- Magnet body of a spring-applied holding brake: its coil pulls an armature back against six springs.
- Datum: pole face and shaft axis, lengths rearward.
- Armature: 51.4 mm across, 0.15 mm in front of the poles when the brake is applied.
- Coil on a spool 15.7 mm long, R13.1 to R19.9. A tongue on it, 6 x 2.6 mm, lies 22 mm above the axis and 3 mm to one side.
- Springs: 3.9 mm across, 12.15 mm long as fitted, 21.5 N each, at R23 every 60° from 0°.
- Three M2.5 screws with spacers at R23 (30°, 150°, 270°) carry the fixed plate.
- Bracket: bore 52.05 mm, back face at 20 mm, three M2.5 screws from behind at R18.6 (45°, 165°, 285°).
- A 12 mm shaft turns in the middle.
- Wanted pull: well over 129 N at 21.6 V, hot.
- Annual quantity 20,000.

The shape is a pot with a ring groove, and it has to lead flux well. Pressing soft magnetic iron powder forms the groove, the bore and the slot for the tongue in one stroke. Springs and screws get drilled holes, and poles and rim are ground, since the pole face sets the gap and the rim centres the brake.

The groove runs from R13 to R20 and is 16 mm deep, leaving a floor of 4 mm. At R13 that floor offers 2π x 13 x 4 = 327 mm² to the flux, close to the 377 mm² of the inner pole. The outer pole is 6 mm wide, enough to take the spring pockets, 4.2 mm across and 12 mm deep, with the spacer threads between them.

The slot clocks the spool and lets its tongue out toward the front. The three fixing threads go through the groove's floor, where the spool covers them. The 14 mm bore clears the shaft by 1 mm a side.

CAD program (FreeCAD, mm):

```python
"""Brake body."""

import FreeCAD as App
import Part
from FreeCAD import Vector
from math import cos, radians, sin, tan

EDGE = 0.4
RIB_ANGLE = 15
BRAKE_D, BRAKE_L, BRAKE_BORE, BRAKE_AT = 52, 20, 14, 23
GROOVE_IN, GROOVE_OUT, GROOVE_DEPTH = 13, 20, 16
SPACER_ANGLE = 30
FIXING_AT, FIXING_ANGLE = 18.6, RIB_ANGLE + 30
SPRINGS = 6
SPRING_HOLE, SPRING_DEPTH = 4.2, 12
PUNCH_LAND = 0.2
TONGUE = (6, 2.6, 4)
TONGUE_PLAY = 0.2
BRAKE_X = 3
RUN_OUT = 3
METRIC = {1.6: (0.35, 3, 1.5, 1.8), 2: (0.4, 3.8, 1.5, 2.2), 2.5: (0.45, 4.5, 2, 2.9), 3: (0.5, 5.5, 2.5, 3.4), 3.5: (0.6, 6, 3.4, 3.7), 5: (0.8, 8.5, 4, 5.5)}


def turned(point, angle):
    """A point of the XY plane, turned about the axis."""
    c, s = cos(radians(angle)), sin(radians(angle))
    return Vector(point[0] * c - point[1] * s, point[0] * s + point[1] * c, 0)


def around(radius, count, start=0):
    return [turned((radius, 0), start + 360 * k / count) for k in range(count)]


def slope(depth, angle):
    return depth * tan(radians(angle))


def drilled_depth(d, depth, run_out=RUN_OUT):
    """How deep the tap drill goes for a thread of that depth."""
    return depth + run_out * METRIC[d][0]


def tapped(d, depth, run_out=RUN_OUT):
    """A blind tapped hole that runs up from the origin, with the tap drill's run-out and point."""
    core, deep = (d - METRIC[d][0]) / 2, drilled_depth(d, depth, run_out)
    thread = Part.makeCylinder(d / 2, depth)
    drill = Part.makeCylinder(core, deep)
    point = Part.makeCone(core, 0, slope(core, 20), Vector(0, 0, deep))
    return thread.multiFuse([drill, point]).removeSplitter()


SPACERS = around(BRAKE_AT, 3, SPACER_ANGLE)
FIXINGS = around(FIXING_AT, 3, FIXING_ANGLE)
SPRING_SEATS = around(BRAKE_AT, SPRINGS)
THREAD_DEPTH = {"body": 8.5, "cover": 6.5, "clamp": 5.5, "carrier": 4.8, "spacer": 5, "socket": 2.7, "ear": 3.5, "plug": 3.5}


def coil_groove():
    """The coil's groove, with the slot that takes the spool's tongue and so clocks it."""
    width = TONGUE[0] + 2 * TONGUE_PLAY
    groove = Part.makeCylinder(GROOVE_OUT, GROOVE_DEPTH)
    slot = Part.makeBox(width, BRAKE_D / 2 + 1, GROOVE_DEPTH, Vector(BRAKE_X - width / 2, 0, 0))
    return groove.fuse(slot).removeSplitter().cut(Part.makeCylinder(GROOVE_IN, GROOVE_DEPTH))


def brake_blank():
    """The magnet body as pressed; z = 0 is the pole face."""
    r, bore, edge = BRAKE_D / 2, BRAKE_BORE / 2, BRAKE_L - EDGE
    body = Part.makeCylinder(r, edge)
    body = body.fuse(Part.makeCone(r - PUNCH_LAND, r - PUNCH_LAND - EDGE, EDGE, Vector(0, 0, edge)))
    body = body.removeSplitter()
    body = body.cut(Part.makeCylinder(bore, BRAKE_L + 2, Vector(0, 0, -1)))
    return body.cut(coil_groove())


body = brake_blank()
for p in SPRING_SEATS:
    body = body.cut(Part.makeCylinder(SPRING_HOLE / 2, SPRING_DEPTH, p))
spacer_hole = tapped(2.5, THREAD_DEPTH["spacer"])
for p in SPACERS:
    body = body.cut(spacer_hole.translated(p))
for p in FIXINGS:
    # M2.5, tapped through the groove's floor, where the spool covers it
    body = body.cut(Part.makeCylinder(2.5 / 2, BRAKE_L + 2, p - Vector(0, 0, 1)))

result = body.removeSplitter()
Part.show(result)
```
